Every palletizer must carry a plate with its type, serial number, year, mass, payload, and electrical and air supply. It goes on the side of the arm's hood, near the tip, where people read it from the floor.

The hood is painted 1.5 mm steel sheet. Measured from its lower front corner, the plate's centre is 119.5 mm back and 60 mm up. Four holes for grooved drive studs are already in the hood, 103 mm to each side of that centre and 46 mm above and below. The studs are 2.5 mm in diameter and 3 mm long under a 4.6 mm head. Backward, the next screw head is 344 mm from the corner.

The text must outlast ten years of dust and wiping. Order 60 a year.

Long-lasting text asks for a surface that can be marked and does not rust. I choose 6061 aluminium, laser-cut and anodised.

The plate is 230 × 110 mm, nearly as large as its centre allows: about 5 mm remain to the hood's front and lower edges. Large lettering helps, since it is read from below.

A blank plate would tell none of the seven things asked for, so each gets a line: type, serial number, year, mass, payload, electrical supply and air. Print has no shape, so the program gives the wording in a comment. Seven lines of 8 mm letters with 5 mm between them take 86 mm of the height. The longest, the electrical supply, is about 160 mm long in a plain sans-serif, and 201 mm are free between the stud heads. The lines are printed in black into the open anodised layer and sealed in, because ink on top would wipe off.

Serial number and year go to the printer as a list with each order. The mass of 1250 kg, for the robot with its base and gripper, is an estimate: the first machine must be weighed before any plate is printed, because people will choose lifting gear by that figure.

It is 1.5 mm thick. With the hood's 1.5 mm that makes the studs' 3 mm, so they do not stick out inside.

Four 2.9 mm holes match the hood's pattern. They let the studs' ridges pass and still leave the 4.6 mm heads an edge to hold. Corners are rounded to 3 mm and the outer edges broken 0.3 mm, because people will wipe it by hand. The stud holes stay square under the heads.

CAD program (OpenSCAD, mm):

```openscad
// Rating plate. x and y count from its centre, not from the hood's corner; z counts from its back, which lies on the hood.

$fn = 96;

EDGE_BREAK = 0.3;

function both(value) = [-value, value];

function grid(xs, ys) = [for (x = xs, y = ys) [x, y]];

// Printed in black before the anodised layer is sealed: capitals 8 mm high, lines 13 mm apart, centred in height, all starting at x = -80
//   Type: column bag palletizer
//   Serial number: (from the order's list)
//   Year: (from the order's list)
//   Mass: 1250 kg (an estimate, to be replaced by the weighed mass)
//   Payload: 50 kg
//   Supply: 400 V 3~ 50 Hz, 6.9 kW
//   Air: 6 bar
RATING_PLATE = [230, 110, 1.5];
RATING_CORNER = 3;
RATING_STUDS = grid(both(103), both(46));
STUD_CLEAR = 2.9;
eps = 0.01;

// Both sides of the blank have broken edges. Screw holes stay square.
module blank(size, r) {
    hull()
        for (p = grid(both(size[0] / 2 - r), both(size[1] / 2 - r)))
            translate(p) {
                cylinder(r = r - EDGE_BREAK, h = size[2]);
                translate([0, 0, EDGE_BREAK])
                    cylinder(r = r, h = size[2] - 2 * EDGE_BREAK);
            }
}

module holes(spots, d, t) {
    for (p = spots)
        translate([p[0], p[1], -eps])
            cylinder(d = d, h = t + 2 * eps);
}

difference() {
    blank(RATING_PLATE, RATING_CORNER);
    holes(RATING_STUDS, STUD_CLEAR, RATING_PLATE[2]);
}
```
